Your part joins a metal conduit fitting to a plastic connector. It must carry the pull, seal, and earth the fitting.

Datum: the face that lies against a plastic nut, z into the connector.
- Outside: a 1 NPT male fitting, made up with a wrench while a second wrench holds your part. It must meet a stop before it reaches the wires.
- Nut: an octagon 64 mm across flats. Two 3.5 x 19 mm screws, 29.5 mm from the axis and opposite, pass through your part and need at least 10 mm in the nut.
- Inside: a bore 41 mm across from z 0.5 to 17.5, widening beyond. An O-ring, 37 mm bore and 2.5 mm cord, seals on it whatever the angle.
- Five 6 AWG conductors pass through. A bonding lead with an M4 ring terminal attaches on the inner side, clear of them.

The conduit pulls with 667 N and also bends sideways. Outdoors. Quantity: 10,000 a year.

A taper thread wedges outward and the fitting must be earthed, so the part has to be metal. Aluminium 6061-T6 is light and turns well. I turn and thread it from bar, then mill the flats and drill the screw holes.

The plate is 7 mm thick, leaving 12 mm of each screw for the nut. It repeats the nut's octagon, which gives the second wrench its flats. A 43 mm boss backs the mouth of the thread.

The nose is 40.7 mm across and 19 long. It fits the bore closely, so bending goes into the body and not only into two small screws. Its O-ring groove has a 37.2 mm floor, which squeezes the cord to 1.9 mm.

Behind 17 mm of thread and a relief comes the stop, with a 25 mm throat rounded at both ends to spare the insulation. The M4 bonding hole is blind, in the nose's end face 16.6 mm from the axis, so it opens no leak.

The model, in CadQuery:

```python
"""Conduit adapter."""

import math

import cadquery as cq

PLAY = 0.3
GLAND_D = 48
BODY_WALL = 3.5
TAIL_BORE_R = GLAND_D / 2 - BODY_WALL
SEAL_T = 2.5
SEAL_GAP = 1.9
SEAL_W = 3.4
NUT_FLATS = 64
NUT_R = 34
FIX_R = 29.5
PLATE_T = 7
BOSS_R = 21.5
BOSS_L = 6.5
BOSS_CHAMFER = 0.5
NPT_D = 33.23
NPT_TAPER = 1 / 16
NPT_L = 17
RELIEF_R, RELIEF_L, THROAT_R, THROAT_ROUND = 16.3, 3.5, 12.5, 1  # thread relief, and the conduit stop's throat
NOSE_R, NOSE_L, GROOVE_Z = TAIL_BORE_R - PLAY / 2, 19, 3.5  # the adapter's nose in the body's tail
SCREW_HOLE = 4
BOND_D = 4
BOND_PITCH = 0.7
BOND_TAPPED = 7.5
BOND_DRILLED = 10
BOND_R = 16.6


def turned(*points):
    """A solid of revolution about z from (radius, z) corners."""
    return cq.Workplane("XZ").polyline(points).close().revolve(360, (0, 0, 0), (0, 1, 0))


mouth = -PLATE_T - BOSS_L
end, stop = mouth + NPT_L, mouth + NPT_L + RELIEF_L

adapter = (
    cq.Workplane("XY")
    .polygon(8, NUT_FLATS / math.cos(math.pi / 8))
    .extrude(-PLATE_T)
    .intersect(cq.Workplane("XY").circle(NUT_R).extrude(-PLATE_T))
    .union(turned((0, mouth), (BOSS_R, mouth), (BOSS_R, 0), (NOSE_R, 0), (NOSE_R, NOSE_L), (0, NOSE_L)))
    .faces("<Z or >Z")
    .edges()
    .chamfer(BOSS_CHAMFER)
)

# O-ring groove, taper thread, relief, and conduit stop with a rounded throat
groove = (
    cq.Workplane("XZ")
    .moveTo(TAIL_BORE_R - SEAL_GAP, GROOVE_Z)
    .rect(SEAL_T, SEAL_W, centered=False)
    .revolve(360, (0, 0, 0), (0, 1, 0))
)
bore = turned((0, mouth), (NPT_D / 2, mouth), ((NPT_D - NPT_TAPER * NPT_L) / 2, end), (RELIEF_R, end), (RELIEF_R, stop),
              (THROAT_R, stop), (THROAT_R, NOSE_L), (0, NOSE_L))
adapter = (
    adapter.cut(groove)
    .cut(bore)
    .edges("%CIRCLE")
    .edges(cq.selectors.RadiusNthSelector(0))
    .fillet(THROAT_ROUND)
)

adapter = (
    adapter.faces(">Z")
    .workplane(origin=(0, 0, NOSE_L))
    .polarArray(FIX_R, 0, 360, 2)
    .hole(SCREW_HOLE)
)

# blind hole of the bonding screw
adapter = (
    adapter.faces(">Z")
    .workplane(origin=(0, 0, NOSE_L))
    .pushPoints([(0, -BOND_R)])
    .hole(BOND_D - BOND_PITCH, BOND_DRILLED)
    .pushPoints([(0, -BOND_R)])
    .hole(BOND_D, BOND_TAPPED)
)

result = adapter
```
